Two of these, face to face with their rims 2 mm apart, bake a round waffle at least 165 mm across and 25 mm thick that breaks into quarters; the same part serves below and, turned over about its front-to-rear line, above, so 400,000 are needed a year. Measured from the centre of the rim plane, hinge toward +y, a shell of 99.5 mm radius has its inner floor 29.5 mm behind and needs M4 threads at (0, -90) and (±24, 86.5), backing at (±37, 72) and sockets for 4 mm pegs at (±22, -78). The back also carries a 6.5 mm tubular heater of 325 W, bendable to 13 mm radius, a thermostat with a 16 mm face and M3 screws 24 mm apart, a 5.5 mm fuse under a spring clip whose M3 screw stands 11 mm from the fuse's axis, an M4 earth screw and a bracket on M3 threads at (±11, 88), 24 mm behind the rim, all near 185 °C.

One face is deep and studded and the other is full of bosses, so I die cast it in A380 aluminium and coat it with PTFE for release. The cavity is 184 mm across and 13 mm deep; two of them and the gap make 28 mm.

The studs lean 18 degrees and stop 2 mm below the rim. The cross ribs stop 0.2 mm below it, which leaves 2.4 mm of waffle to break. Away from the bosses and the heater, whole studs and ribs are hollow behind, to keep the walls near 2 mm.

Two lugs stand 2 mm proud on one diagonal. On the turned-over plate they fall on the other, so the upper plate rests on four points.

The heater lies in a round seat along the valleys between the studs, a loop of 98 by 104 mm with 2.25 mm of metal over it. Eight stakes, 12 mm long, hold it. Each stands where two valleys cross, so that an anvil can back the face.

The model, in build123d:

```python
"""Plate."""

from functools import cache
from math import radians, tan
from build123d import *

STEAM_GAP = 2
DRAFT = 1
SLOPE = tan(radians(DRAFT))
WAFFLE_R, PLATE_R, RIM_H = 92, 102, 8
DEPTH, FLOOR_R = 13, 87
CAST_WALL = 2
BACK = -DEPTH - CAST_WALL
OUTER_LIP_Z, GROOVE_Z = -2, -4.3
STUD_FIRST, STUD_PITCH = (18.2, 19), (20.6, 22)
STUD_TOP, STUD_SINK, STUD_LEAN = (10.5, 11.5), 2, 18
GRID_R = 78.5  # studs are cut off outside it
RIB_TOP, RIB_LEAN = 1.8, 19
DIMPLE_D, DIMPLE_DEPTH = 4.5, 0.8
LUG_ANGLE, LUG_SIZE = 45, (6.5, 6)
GATE_W = 36  # trimmed gate at the hinge side
CELLS = {(i, j): (STUD_FIRST[0] + i * STUD_PITCH[0], STUD_FIRST[1] + j * STUD_PITCH[1]) for i in range(4) for j in range(4)}
STUDS = [place for (i, j), place in CELLS.items() if i + j < 5]  # of one quarter
WHOLE_STUDS = [place for (i, j), place in CELLS.items() if max(i, j) < 3 and i + j < 4]
TUBE_D, BEND_R = 6.5, 13
TUBE_Z = BACK - 3.5
LOOP_X, LEG_X = (STUD_FIRST[0] + n * STUD_PITCH[0] for n in (1.5, -0.5))
LOOP_Y = STUD_FIRST[1] + 1.5 * STUD_PITCH[1]
VALLEY_X, VALLEY_Y = (first + pitch / 2 for first, pitch in zip(STUD_FIRST, STUD_PITCH))
CHANNEL_END = -VALLEY_Y
CHANNEL_WALL, CHANNEL_CREST, UPSET, STAKE_L = 1.8, TUBE_Z - 3, 0.5, 12
STAKES = [*[((s * LOOP_X, n * VALLEY_Y), 90 - s * 90) for s in (1, -1) for n in (1, -1)],  # where two valleys cross, and which way is outward
          *[((n * VALLEY_X, s * LOOP_Y), s * 90) for s in (1, -1) for n in (1, -1)]]
SHELL_R = 99.5
SHELL_H = 30
SHELL_T = 0.5
FRONT_SCREW, REAR_SCREWS = (0, -90), [(24, 86.5), (-24, 86.5)]
POSTS = [(37, 72), (-37, 72)]  # back the shell where the hinge pieces bear on it
PEGS = [(22, -78), (-22, -78)]
PEG_D = 4
BRACKET_SCREWS, BRACKET_Z = [(11, 88), (-11, 88)], -24
THERMOSTAT_X = -22
THERMOSTAT_PITCH = 24
FLANGE_H = 1.8
THERMOSTAT_Z = BACK - FLANGE_H + 0.3  # the screws draw the flange down, so that the face presses on the casting
THERMOSTAT_SCREWS = [(THERMOSTAT_X + s * THERMOSTAT_PITCH / 2, 0) for s in (1, -1)]
FUSE_X = VALLEY_X
FUSE_D = 5.5
CLIP_ARM = 11
CLIP_X, CLIP_Z = FUSE_X - CLIP_ARM, BACK - FUSE_D + 0.4  # the clip springs on the fuse
EARTH = (0, 14)
EARTH_Z = -22
TAPPED = [  # places, height of the face, thread, depth of thread
    ([FRONT_SCREW, *REAR_SCREWS], SHELL_T - SHELL_H, 4, 10),
    ([EARTH], EARTH_Z, 4, 8.5),
    (BRACKET_SCREWS, BRACKET_Z, 3, 6.5),
    (THERMOSTAT_SCREWS, THERMOSTAT_Z, 3, 6.5),
    ([(CLIP_X, 0)], CLIP_Z, 3, 6.5),
]
TAP_DRILL, RUN_OUT = {3: 2.5, 4: 3.3}, {3: 1, 4: 1.5}
UP = (Align.CENTER, Align.CENTER, Align.MIN)
DOWN = (Align.CENTER, Align.CENTER, Align.MAX)


def section(*corners, on=Plane.XZ):
    """A polygon; a third number rounds that corner."""
    with BuildSketch(on) as sketch:
        Polygon(*[c[:2] for c in corners], align=None)
        for u, v, *radius in corners:
            if radius:
                fillet(sketch.vertices().sort_by_distance((u, v, 0))[0], radius[0])
    return sketch.sketch


def mirrored(*corners):
    """The corners of the +x half, then those of the other."""
    return [*corners, *[(-c[0], *c[1:]) for c in reversed(corners)]]


def taper(d, z0, z1, draft=DRAFT):
    """A boss or core pin, d across at z0, that grows toward z1."""
    with BuildPart() as pin:
        revolve(section((0, z0), (d / 2, z0), (d / 2 + abs(z1 - z0) * tan(radians(draft)), z1), (0, z1)), Axis.Z)
    return pin.part


def spread(part, places):
    return [Pos(*place) * part for place in places]


def heater_path(end):
    with BuildLine(Plane.XY.offset(TUBE_Z)) as path:
        FilletPolyline(*mirrored((LEG_X, end), (LEG_X, -LOOP_Y), (LOOP_X, -LOOP_Y), (LOOP_X, LOOP_Y)), radius=BEND_R)
    return path.wire()


def grid(inset=0):
    """Studs and cross rib; with an inset, the hollows behind them."""
    top, floor, crest = -STUD_SINK - 1.25 * inset, -DEPTH - inset - 0.05, -0.2 - 3.3 * inset
    shrink, grow = 0.65 * inset, (top - floor) * tan(radians(STUD_LEAN))
    with BuildPart() as stud:
        with BuildSketch(Plane.XY.offset(floor)):
            Rectangle(*[size + 2 * (grow - shrink) for size in STUD_TOP])
        extrude(amount=top - floor, taper=STUD_LEAN)
        fillet(stud.edges().filter_by_position(Axis.Z, floor + 1, 0), 0.8)
        with Locations((0, 0, floor)):
            Box(*[pitch - 0.5 for pitch in STUD_PITCH], 1, align=DOWN)
        fillet(stud.faces().filter_by(Plane.XY).sort_by(Axis.Z)[1].inner_wires()[0].edges(), 0.8)
    with BuildPart() as quarter:
        add(spread(stud.part, WHOLE_STUDS if inset else STUDS))
        add(taper(2 * (GRID_R - 0.85 * inset), top, floor - 1, STUD_LEAN), mode=Mode.INTERSECT)
        if not inset:
            with Locations(*[(x, y, top) for x, y in WHOLE_STUDS]):
                Cone(DIMPLE_D / 4, DIMPLE_D / 2, DIMPLE_DEPTH, align=DOWN, mode=Mode.SUBTRACT)
    with BuildPart() as ribs:
        x = RIB_TOP / 2 + (crest - floor) * tan(radians(RIB_LEAN))
        rib = mirrored((x + 1, floor - 1), (x + 1, floor), (x, floor, 0.8), (RIB_TOP / 2, crest, 0.7))
        extrude([section(*rib, on=plane).face() for plane in (Plane.XZ, Plane.YZ)], WAFFLE_R + 4, both=True)
    half = [quarter.part, quarter.part.mirror(Plane.YZ)]
    return [ribs.part, *half, *[Rot(Z=180) * part for part in half]]


def channel_section():  # the tube is pressed into its round seat
    r, root = TUBE_D / 2, -STUD_SINK - 1.3
    with BuildSketch(Plane.XZ) as channel:
        Polygon(*mirrored(*[(r + CHANNEL_WALL + 2 * SLOPE * (z - CHANNEL_CREST), z) for z in (CHANNEL_CREST, root)]), align=None)
        Polygon(*mirrored((r + 0.08, CHANNEL_CREST), (r, TUBE_Z)), align=None, mode=Mode.SUBTRACT)
        with Locations((0, TUBE_Z)):
            Circle(r, mode=Mode.SUBTRACT)
    return channel.sketch.face()


def tapped_hole(z, thread, depth):
    r, end = TAP_DRILL[thread] / 2, z + depth + RUN_OUT[thread]
    with BuildPart() as hole:
        revolve(section((0, z), (thread / 2, z), (thread / 2, z + depth), (r, z + depth), (r, end), (0, end + 0.6 * r)), Axis.Z)
    return hole.part


@cache
def plate_body():
    """The plate as cast, without its screw holes."""
    lip, under = WAFFLE_R + 2, GROOVE_Z - CAST_WALL
    with BuildPart() as waffle:
        revolve(section((0, -DEPTH), (FLOOR_R, -DEPTH, 3), (WAFFLE_R, 0, 0.7), (lip, 0), (lip, 1), (0, 1)), Axis.Z)
        add(grid(), mode=Mode.SUBTRACT)
    with BuildPart() as fittings:  # heater channel, bosses, posts and gate
        sweep(Pos(LEG_X, CHANNEL_END) * channel_section(), heater_path(CHANNEL_END))
        add([Pos(*place) * taper(2 * thread, z, under + 0.5, 1.5) for places, z, thread, _ in TAPPED for place in places])
        add(spread(taper(6, SHELL_T - SHELL_H, under + 0.5, 1.5), POSTS))
        add(spread(taper(2 * PEG_D, SHELL_T - SHELL_H, under + 0.5, 1.5), PEGS))
        add(spread(taper(PEG_D - 0.5, 10 - SHELL_H, -SHELL_H, 2.5), PEGS), mode=Mode.SUBTRACT)
        with BuildSketch(Plane.XY.offset(3 - SHELL_H)):
            for boss, post in zip(REAR_SCREWS, POSTS):
                SlotCenterPoint((Vector(boss) + Vector(post)) / 2, post, CAST_WALL)
        extrude(amount=SHELL_H - 3 + under, taper=-DRAFT)
        with Locations((THERMOSTAT_X, 0, BACK)):  # solid rib under the thermostat's face
            Box(THERMOSTAT_PITCH, 11, under - BACK, align=UP)
        with BuildSketch(Plane.XY.offset(BACK - 3.5)):  # the fuse lies between this web and the clip's lip
            with Locations((CLIP_X, 0)):
                Rectangle(CLIP_ARM - FUSE_D / 2 - 0.3, 2.5, align=(Align.MIN, Align.CENTER))
        extrude(amount=under - BACK + 3.5, taper=-1.5)
        with BuildSketch(Plane.XY.offset(-RIM_H)):
            with Locations((0, PLATE_R - 0.02)):
                Rectangle(GATE_W, 4, align=(Align.CENTER, Align.MAX))
            Circle(PLATE_R - 1, mode=Mode.SUBTRACT)
        extrude(amount=CAST_WALL)
    with BuildPart() as lug:
        with BuildSketch(Plane.XY.offset(GROOVE_Z - 0.5)):
            with Locations((WAFFLE_R - 1, 0)):
                Rectangle(*LUG_SIZE, align=(Align.MIN, Align.CENTER))
        extrude(amount=STEAM_GAP - GROOVE_Z + 0.5, taper=3)
        fillet(lug.edges().filter_by_position(Axis.Z, GROOVE_Z, 5), 1)
    with BuildPart() as plate:
        revolve(section((0, 0), (lip, 0, 0.7), (lip + 0.8, GROOVE_Z, 1), (PLATE_R - 3.2, GROOVE_Z, 1), (PLATE_R - 2.6, OUTER_LIP_Z, 0.8),
                        (PLATE_R - 0.3, OUTER_LIP_Z, 1), (PLATE_R, -RIM_H), (SHELL_R + 0.5, -RIM_H), (SHELL_R + 0.3, under),
                        (WAFFLE_R - 0.1, under, 1), (FLOOR_R + 1.4, BACK, 5), (0, BACK)), Axis.Z)
        add(grid(CAST_WALL), mode=Mode.SUBTRACT)
        add(fittings.part)
        add(waffle.part, mode=Mode.SUBTRACT)
        with PolarLocations(0, 2, LUG_ANGLE):
            add(lug.part)
    return plate.part


staked = True

with BuildPart() as lip:  # at each stake the channel's outer crest is upset over the tube
    with Locations((0, 0, CHANNEL_CREST + UPSET)):
        Box(TUBE_D / 2 + 0.5, STAKE_L, 1.5, align=(Align.MIN, Align.CENTER, Align.MIN))
    with Locations((0, 0, TUBE_Z)):
        Cylinder(TUBE_D / 2, STAKE_L, rotation=(90, 0, 0), mode=Mode.SUBTRACT)
with BuildPart() as plate:
    add(plate_body())
    add([Pos(*place) * tapped_hole(*hole) for places, *hole in TAPPED for place in places], mode=Mode.SUBTRACT)
    if staked:
        with Locations(*[Location(place, turn) for place, turn in STAKES]):
            add(lip.part)
            with Locations((0, 0, CHANNEL_CREST + UPSET)):
                Box(TUBE_D, STAKE_L, 1, align=(Align.MIN, Align.CENTER, Align.MAX), mode=Mode.SUBTRACT)

result = plate.part
```
